A status lamp on each of a drone's twelve motor controllers has to be seen by the crew from the ground. The aluminium housing has a notch for its window, 54 mm wide and 16 mm from back to front, with 4.5 mm radii in the back corners. Taking the notch's floor as datum, the housing's outer surface falls at 45°, from 18 mm at the back to 2 mm at the front. The light comes from inside through the back of the notch, over the lowest 10 mm. The same opening must be closed against rain, as live electronics lie behind it. Grit and small stones fly in the rotor wash, at −10 to 35 °C. Production is 480 a year.

The window is a light guide, a rain seal and a stone guard at once. I fill the notch with a solid wedge of clear polycarbonate, which takes knocks that would crack acrylic. At 480 a year a mould does not pay, so the wedge is milled while it hangs on a carrier, and the second set-up faces the carrier away.

It is 53.6 mm wide, 0.2 mm clear of the notch on each side, which leaves room for glue that both holds and seals it. The back corners keep the notch's 4.5 mm radius. Light enters the upright back face and should leave by the 45° slope. Through clear, smooth faces only light that rises by more than 9° would do so: level light meets the slope at 45°, past polycarbonate's critical angle of 39°, and is thrown down onto the notch's floor. Both faces must therefore be blasted matt before the wedge is glued in, so that they scatter light out by the slope.

The slope lies 1.5 mm higher than the housing around it. The wedge is 3.5 mm high at its front edge, so it does not run out to a fragile lip.

CAD program (CadQuery, mm):

```python
"""Lamp lens."""

import cadquery as cq

ESC_TO = 78
ESC_H = 36
ESC_CORNER = 20
LAMP_X, LAMP_W, LAMP_FLOOR, LAMP_R = 62, 54, 14, 4.5


def lamp_notch(height, play=0):
    return (
        cq.Workplane("XY")
        .center(LAMP_X + 20, 0)
        .rect(40 - 2 * play, LAMP_W - 2 * play)
        .extrude(height)
        .edges("|Z")
        .fillet(LAMP_R)
    )


proud = ESC_CORNER - 1.5
profile = (
    cq.Workplane("XZ")
    .polyline([
        (LAMP_X, 0),
        (ESC_TO, 0),
        (ESC_TO, ESC_H - LAMP_FLOOR - proud),
        (LAMP_X, ESC_H - LAMP_FLOOR - proud + ESC_TO - LAMP_X),
    ])
    .close()
    .extrude(LAMP_W, both=True)
)
lens = lamp_notch(ESC_H - LAMP_FLOOR, 0.2).intersect(profile)

result = lens
```
